- One of the two side plates of a crank that swings a pallet truck's load rollers down to raise a fork tip. 800 a year.
- Datum: the crank's pivot, a welded-in cross tube of 30 mm outside diameter.
- Roller bogie: 20 mm pin, 140 mm from the pivot.
- Thrust rod: 20 mm pin, 32 mm from the pivot, square to the bogie's direction and above it.
- Forces on each plate: 3.2 kN up at the bogie pin, 14 kN at the rod pin, along the fork.
- Motion: from 4.5 degrees above level to 51 degrees down.
- Above, the fork's underside is 49.6 mm over the pivot.
- Below, with the fork down, the pivot is 29 mm off the floor, and the truck must pass a 10 mm sill.
- Bogie and rod sit between the two plates, 87 and 88 mm wide, with little side play.

Three holes in one plane make this a flat part: 9.5 mm S355, laser cut, the pin holes reamed, the plate welded to the tube. The outline is drawn taut round the holes.

The fork above limits the rod's eye to a 16 mm radius, which leaves 1.6 mm as it swings past the top. That means 6 mm of steel beside the pin; 14 kN on 2 x 6 x 9.5 mm is 122 MPa. The bogie's end has room for a 20 mm radius.

Under the pivot the floor is close, so the plate doesn't wrap the tube. It stops about 13 mm below the axis, and the tube lies in an open saddle. With the fork down, the tube is then the arm's lowest point, 14 mm off the floor.

Bending is worst beside the tube: 3.2 kN x 125 mm = 400 N m on a 59 mm deep section is about 70 MPa.

The part in FreeCAD (millimetres):

```python
"""Arm plate."""

import math
import FreeCAD as App
import Part
from FreeCAD import Vector

T9 = 9.53
PIN_D = 20
ARM = 140
ARM_CRANK = 32
ARM_SADDLE = 12
ARM_TUBE_D = 30


def lobes(*circles):
    """The outline drawn taut round circles (x, y, radius), listed anticlockwise."""
    following = [*circles[1:], circles[0]]
    angles = [
        math.atan2(v - y, u - x) - math.acos((r - s) / math.hypot(u - x, v - y))
        for (x, y, r), (u, v, s) in zip(circles, following)
    ]

    def at(circle, a):
        x, y, r = circle
        return Vector(x + r * math.cos(a), y + r * math.sin(a), 0)

    edges = []
    for i, (circle, after) in enumerate(zip(circles, following)):
        start, end = angles[i - 1], angles[i]
        if circle[2]:
            middle = start + (end - start) % (2 * math.pi) / 2
            edges.append(Part.Arc(at(circle, start), at(circle, middle), at(circle, end)).toShape())
        edges.append(Part.LineSegment(at(circle, end), at(after, end)).toShape())
    return Part.Face(Part.Wire(edges))


def holes(d, *spots):
    return [Part.makeCylinder(d / 2, T9 + 2, Vector(x, y, -1)) for x, y in spots or [(0, 0)]]


arm = lobes((-22, -ARM_SADDLE, 0), (ARM, 0, 20), (0, ARM_CRANK, 16), (-22, 6, 0)).extrude(Vector(0, 0, T9))

# the tube hole breaks out of the lower edge; its seam is turned into the gap
tube = holes(ARM_TUBE_D + 0.2)[0].rotated(Vector(0, 0, 0), Vector(0, 0, 1), -90)
arm = arm.cut(tube)
for pin in holes(PIN_D, (ARM, 0), (0, ARM_CRANK)):
    arm = arm.cut(pin)

result = arm
Part.show(result)
```
